Current from a hinged 50 A fuse shouldn't depend on its loose pivot, so a sprung contact behind the hinge must carry it from the fuse's hook to the fixed support. An M10 thread in a flat pad, which ends 14 mm below it, is the datum: the hook's nose, 5 mm in radius, wipes on from the front as the fuse closes and stops 75.5 mm below the bolt, 2.5 mm ahead of the pad's plane, while a ledge 120 to 134 mm below and 6.15 mm behind that plane can support the far end, between ribs 33 mm apart. It should yield about 1.3 mm and press with 200 to 450 N, although hinge play can take a quarter of that travel. The cubicle is dry; make 600 a year.

Spring and conductor can be one strip here, which saves a joint. I use hard beryllium copper, 32 x 2.5 mm, laser-cut, bent once on the brake and silver-plated. Its 80 mm² carries 50 A at 0.63 A/mm², and its width leaves 0.5 mm to each rib.

The strip is bolted flat to the pad at the top. Below the nose it turns back 7 degrees, and its 50 mm tail drops the 6 mm to the ledge. The nose therefore presses near the middle of a 119 mm span supported at both ends. A strip held only at the bolt would be much softer and press too lightly.

The brake sets the bend 4 degrees further than it sits, so the knee stands proud until the hook pushes it back. Even if both ends could tilt freely, 450 N would bend it by 450 x 119 / 4 = 13,400 N·mm under the nose. Divided by 32 x 2.5² / 6, that is 400 MPa, against 660 yield.

The model, in OpenSCAD:

```openscad
// Lower contact. The bolt's axis meets the pad's plane at the origin; x runs down the strip, z to the front.
// CONTACT_BOLT_Y, CONTACT_TOP and CONTACT_KNEE are heights from a level 28 mm below the bolt.

$fn = 96;

CLEAR_M10 = 11;
CONTACT_BOLT_Y = 28;
CONTACT_W = 32;
CONTACT_T = 2.5;
CONTACT_TOP = 38;
CONTACT_KNEE = -54;
CONTACT_SET = 7;
CONTACT_BEND = 8;
CONTACT_TAIL = 50;

BEND_STEPS = 8;
eps = 0.01;

// A point of the bend at radius r, a degrees past the knee.
function bend(r, a) = [
    CONTACT_BOLT_Y - CONTACT_KNEE + r * sin(a),
    -CONTACT_BEND + r * cos(a)
];

// Side view of the strip: flat, bend toward -z, tail.
module strip_profile() {
    start = CONTACT_BOLT_Y - CONTACT_TOP;
    inner = CONTACT_BEND;
    outer = CONTACT_BEND + CONTACT_T;
    tail = CONTACT_TAIL * [cos(CONTACT_SET), -sin(CONTACT_SET)];

    polygon(concat(
        [[start, 0]],
        [for (i = [0 : BEND_STEPS]) bend(inner, CONTACT_SET * i / BEND_STEPS)],
        [bend(inner, CONTACT_SET) + tail, bend(outer, CONTACT_SET) + tail],
        [for (i = [BEND_STEPS : -1 : 0]) bend(outer, CONTACT_SET * i / BEND_STEPS)],
        [[start, CONTACT_T]]
    ));
}

module contact() {
    difference() {
        rotate([90, 0, 0])
            linear_extrude(height = CONTACT_W, center = true)
                strip_profile();
        translate([0, 0, -eps])
            cylinder(h = CONTACT_T + 2 * eps, d = CLEAR_M10);
    }
}

contact();
```
